Please design the anchor of the gear train in a conveyor drum motor. It holds the axes of the last four planets still while they push a ring gear round, and passes their reaction into a fixed, ground 20 mm shaft: 42 Nm running, 107 Nm when the belt jams.

The datum is the plane where the planets stop; "behind" means away from them. The planets turn on hardened pins, 8 mm across and 45 mm long, on a 60 mm circle. The pins stand out 30 mm in front, and the load acts 15.2 mm out. The planets' 12.8 mm hubs and their spokes may touch this part, but not their toothed rims, which begin at 19.6 mm diameter.

A spring pin, 8 × 35 mm, crosses the shaft 14.5 mm behind the datum. It is driven in from the side, on a line 45° from the planet pins.

The ring gear turning outside leaves a 94.6 mm bore, and a turning housing hub begins 26.5 mm behind. Everything runs in oil at about 80 °C. Yearly need: 20,000.

The hard part is holding four overhung pins. At stall each carries 107/(4 × 0.030) = 892 N. Bosses 15 mm long keep the peak seat pressure at 892/(8 × 15) + 6 × 892 × 22.7/(8 × 15²) = 75 MPa. A seat only as deep as the plate and its pads, 6.5 mm, would see about 310 MPa, and A380 yields near 160.

At 20,000 a year the plate, bosses and hub are die cast in one piece. The pin seats are then reamed to 7.97 mm, which grips the pins by 0.03 mm, and the shaft bore to 20.02 mm.

The hub leaves about 6 mm of wall at each end of the cross hole. At stall the cross pin presses there with 107/0.026 = 4,100 N on 8 × 6 mm, or 86 MPa. The hub stops 2 mm short of the turning housing.

The bosses stand 0.5 mm proud of the plate's front as 16.6 mm pads. They meet the planets' hubs and spokes and keep the toothed rims off the plate. The plate is 80 mm across, enough to surround the pads.

The model, in CadQuery:

```python
"""Fixed carrier."""

import cadquery as cq

SHAFT_FIT = 20.02
PIN_D = 8
NECK_D = 32
NECK_L = 18
PIN_AT = 8
MODULE, TEETH, PLANETS, PLANET_ANGLE = 1.5, 20, 4, 45
FACES = 8, 12, 30  # wider from stage to stage, as the torque grows
AXLES = (6, 16), (6, 20), (8, 45)  # ISO 8734 hardened pins on which the planets turn
AXLE_GRIP = 0.03  # of the last pins in their reamed holes
PLATE_D = 80
ANCHOR_T, PAD = 6.5, 0.5  # the fixed carrier's plate, and its thrust pads round the pins
ORBIT = MODULE * TEETH


def half_section(*points):
    """The (radius, z) outline of a round piece."""
    return cq.Workplane("XZ").polyline(points).close()


drilled = True

d, pin = AXLES[-1]
carrier = half_section(
    (0, PAD), (PLATE_D / 2, PAD), (PLATE_D / 2, PAD + 2.5), (PLATE_D / 2 - 0.3, ANCHOR_T), (NECK_D / 2 + 1.3, ANCHOR_T),
    (NECK_D / 2 + 0.3, ANCHOR_T + 1), (NECK_D / 2 - 0.3, ANCHOR_T + NECK_L), (0, ANCHOR_T + NECK_L),
).revolve(360, (0, 0), (0, 1))

planets = cq.Workplane("XY").polarArray(ORBIT, PLANET_ANGLE, 360, PLANETS)
boss = cq.Solid.makeCone(d + 0.3, d - 0.3, pin - FACES[-1])
carrier = carrier.union(planets.eachpoint(lambda loc: boss.moved(loc)))

if drilled:
    carrier = carrier.cut(planets.circle((d - AXLE_GRIP) / 2).extrude(pin))
    carrier = carrier.copyWorkplane(cq.Workplane("YX", origin=(0, 0, PAD))).cskHole(SHAFT_FIT, SHAFT_FIT + 0.8, 90)
    carrier = carrier.cut(
        cq.Workplane("YZ", origin=(0, 0, ANCHOR_T + PIN_AT)).circle(PIN_D / 2).extrude(PLATE_D, both=True)
    )

result = carrier
```
